A vertical shaft carries a vial carousel in an oven. I need the ring that takes its end thrust, one above the bearing housing and the same part again below it.

- Shaft: 15.9 mm, stainless.
- Housing ends: 28 mm outside, each with a bronze bush, 16 mm bore and 20 mm outside, flush with the end. The bush's rims and the housing's bore have 0.4 mm chamfers.
- Above: the shaft's 36 mm shoulder should run 2.0 mm over the housing.
- Below: a 32 mm collar is fixed 2.1 mm under the housing.

The upper ring carries 25 N, at up to 240 °C, and no grease or oil is allowed near the samples. The shaft indexes at up to 180° a second. Yearly need: 1,000.

Heat and the ban on lubricant settle the material. PTFE runs dry against steel and bronze, and stands about 260 °C, so 240 leaves a small margin.

The ring is 2 mm thick: that sets the carousel's height above, and leaves 0.1 mm of end play below when cold. Heat takes most of that: PTFE grows by about 0.00017 per degree, so from 20 to 240 °C the upper ring thickens by 0.075 mm, and the lower one adds to it as it warms. Two rings at 240 °C would need 0.15 mm and bind the shaft, so the collar must be fixed 2.2 mm under the housing, not 2.1. The bore is 16.2 mm, 0.3 over the shaft, so the ring is centred without gripping. At 22 mm outside it covers the bush and laps 1 mm onto the housing, and stays within shoulder and collar.

Inside the chamfers its face is about 138 mm², so 25 N presses on the shoulder with 0.18 MPa. The chamfers of bush and housing leave about 90 mm² in contact on that side, which makes 0.28 MPa. That is low, which matters because hot PTFE creeps. Sliding speed at the rim is only 11 mm × 3.14 rad/s = 35 mm/s.

It is turned from bar, with 0.3 mm chamfers at the rims. Wear in the hot position remains to be tested.

CAD program (CadQuery, mm):

```python
"""Thrust washer."""

import cadquery as cq

SHAFT_D = 16

d = 22
z = (0, 2)
bore = SHAFT_D + 0.2

# the four rims get a lead-in
result = (
    cq.Workplane("XY")
    .workplane(offset=z[0])
    .circle(d / 2)
    .circle(bore / 2)
    .extrude(z[1] - z[0])
    .edges("%CIRCLE")
    .chamfer(0.3)
)
```
